- Three of these hold the upper disc of a globe stand above its lower tray; 150 are needed a year.
- Datum: the centre of the post's foot.
- Below: the tray's floor, with two 3.4 mm holes 16 mm apart. 3 × 25 mm wood screws come up through them and reach 21.3 mm into the post.
- Above: the disc's underside, 56 mm up. It has two 6 mm holes, 13.5 mm deep and 16 mm apart on the same line, for fluted 6 × 25 mm dowels.
- Someone leaning on the disc's edge with 50 N puts up to 90 N of compression on one post, or about 50 N of pull.
- The post is in plain view, indoors, and keys and coins lie round it.

90 N is nothing for a wooden post: on 32 × 22 mm it makes 0.13 MPa. The joints decide the size. With holes 16 mm apart, a 32 mm length leaves 5 mm of wood outside each 6 mm dowel hole, and the 22 mm width leaves 8 mm on either side.

Maple is sawn from planed stock with the grain upright, cut to 56 mm and drilled at both ends in a jig. The jig matters, because both hole pairs must match holes already made in tray and disc.

The dowel holes are 13.5 mm deep. With the disc's 13.5 mm that makes 27 mm for a 25 mm dowel, and leaves room for glue. The 2 mm screw pilots go 24 mm deep, past the screws' points, so that the hard wood doesn't split. Two fixings at each end keep the post from turning.

The model, in OpenSCAD:

```openscad
// Stand post.

$fn = 96;
eps = 0.01;

STAND_H = 78;
PLY_T = 18;
TRAY_FLOOR = 4;
POST_L = 32;
POST_W = 22;
POST_H = STAND_H - PLY_T - TRAY_FLOOR;
POST_HOLE_PITCH = 16;  // two dowels above and two screws below
DOWEL_D = 6;
DOWEL_HOLE = 13.5;
WOOD_PILOT = 2;
WOOD_PILOT_DEPTH = 24;

module post() {
    difference() {
        translate([-POST_L / 2, -POST_W / 2, 0])
            cube([POST_L, POST_W, POST_H]);

        for (x = [-POST_HOLE_PITCH / 2, POST_HOLE_PITCH / 2]) {
            translate([x, 0, -eps])
                cylinder(d = WOOD_PILOT, h = WOOD_PILOT_DEPTH + eps);
            translate([x, 0, POST_H - DOWEL_HOLE])
                cylinder(d = DOWEL_D, h = DOWEL_HOLE + eps);
        }
    }
}

post();
```
